A lidar hangs, dome down, from a level carbon tube on a drone's landing gear. We need the piece between them. Take the middle of the lidar's upper face as datum, x along the tube.

The lidar is 65 mm square, with M3 threads 7 mm deep at (±18, ±24) mm. With its cable head it weighs 0.295 kg. The tube is 16 mm outside, its axis 24 mm above the datum. An upright 3 x 20 mm dowel passes through it, centred on that axis above the datum. A cap will close over the tube from above and follow your shape, with 0.6 mm left between the two parts.

A hard landing triples the lidar's weight to 8.7 N, and the rotors shake it all the time. It works outdoors. Annual need: 20.

The load is light, so the lidar's aim matters more than strength. The dowel settles that: a 3.3 mm seat in the saddle stops the bracket from turning round the tube or creeping along it.

A 4.5 mm plate covers the lidar's 65 mm face, with 3.4 mm holes at its threads. From it rises a stem, 12 mm along the tube and 32 mm across, ending 0.3 mm short of the tube's axis in a half-round saddle. The stem's foot is blended with a 5 mm radius, where the shaking bends it most, and stays clear of the screws.

Beside the tube, at ±11.5 mm, two 2.3 mm holes run 11 mm down from its axis for thread-forming screws, so the cap needs no nuts. PA12 powder printing makes plate, stem and saddle in one go.

The part in FreeCAD (millimetres):

```python
"""Lidar bracket."""

import FreeCAD as App
import Part
from FreeCAD import Vector

M3_CLEAR = 3.4
PILOT_HOLE = 2.3
SMALL_DOWEL = (3, 20)
PRINT_PLAY = 0.3
SMALL_TUBE = 16
SLIT = 0.6  # between the halves of every clamp
SMALL_BOLTS = 23
BRACE_Z = 155
LIDAR_TOP = 131
LIDAR = 65
LIDAR_HOLES = [(sx * 18, sy * 24) for sx in (1, -1) for sy in (1, -1)]  # 4 x M3 at 36 x 48
LIDAR_PLATE_T = 4.5
LIDAR_STEM = (12, 32)
LIDAR_CLAMP = [(0, s * SMALL_BOLTS / 2) for s in (-1, 1)]


def dowel_seat(dowel):
    """The room that a pair of clamp halves leaves for a dowel through their tube."""
    length = dowel[1] + 2 * PRINT_PLAY
    return Part.makeCylinder((dowel[0] + PRINT_PLAY) / 2, length, Vector(0, 0, -length / 2))


rise = BRACE_Z - LIDAR_TOP

plate = Part.makeBox(LIDAR, LIDAR, LIDAR_PLATE_T, Vector(-LIDAR / 2, -LIDAR / 2, 0))
corners = [e for e in plate.Edges if abs(e.BoundBox.ZLength - LIDAR_PLATE_T) < 0.01]
plate = plate.makeFillet(7, corners)
plate = plate.cut([Part.makeCylinder(M3_CLEAR / 2, LIDAR_PLATE_T, Vector(x, y, 0)) for x, y in LIDAR_HOLES])

stem = Part.makeBox(*LIDAR_STEM, rise - SLIT / 2, Vector(-LIDAR_STEM[0] / 2, -LIDAR_STEM[1] / 2, 0))
bracket = plate.fuse(stem).removeSplitter()
stem_foot = [
    e
    for e in bracket.Edges
    if abs(e.BoundBox.YLength - LIDAR_STEM[1]) < 0.01
    and abs(e.Length - LIDAR_STEM[1]) < 0.01
    and abs(e.CenterOfMass.z - LIDAR_PLATE_T) < 0.01
]
bracket = bracket.makeFillet(5, stem_foot)

tube = Part.makeCylinder(SMALL_TUBE / 2, LIDAR, Vector(-LIDAR / 2, 0, rise), Vector(1, 0, 0))
seat = dowel_seat(SMALL_DOWEL).translated(Vector(0, 0, rise))
pilots = [Part.makeCylinder(PILOT_HOLE / 2, 11, Vector(x, y, rise - 11)) for x, y in LIDAR_CLAMP]
bracket = bracket.cut(tube).cut(seat).cut(pilots)

result = bracket.removeSplitter()
Part.show(result)
```
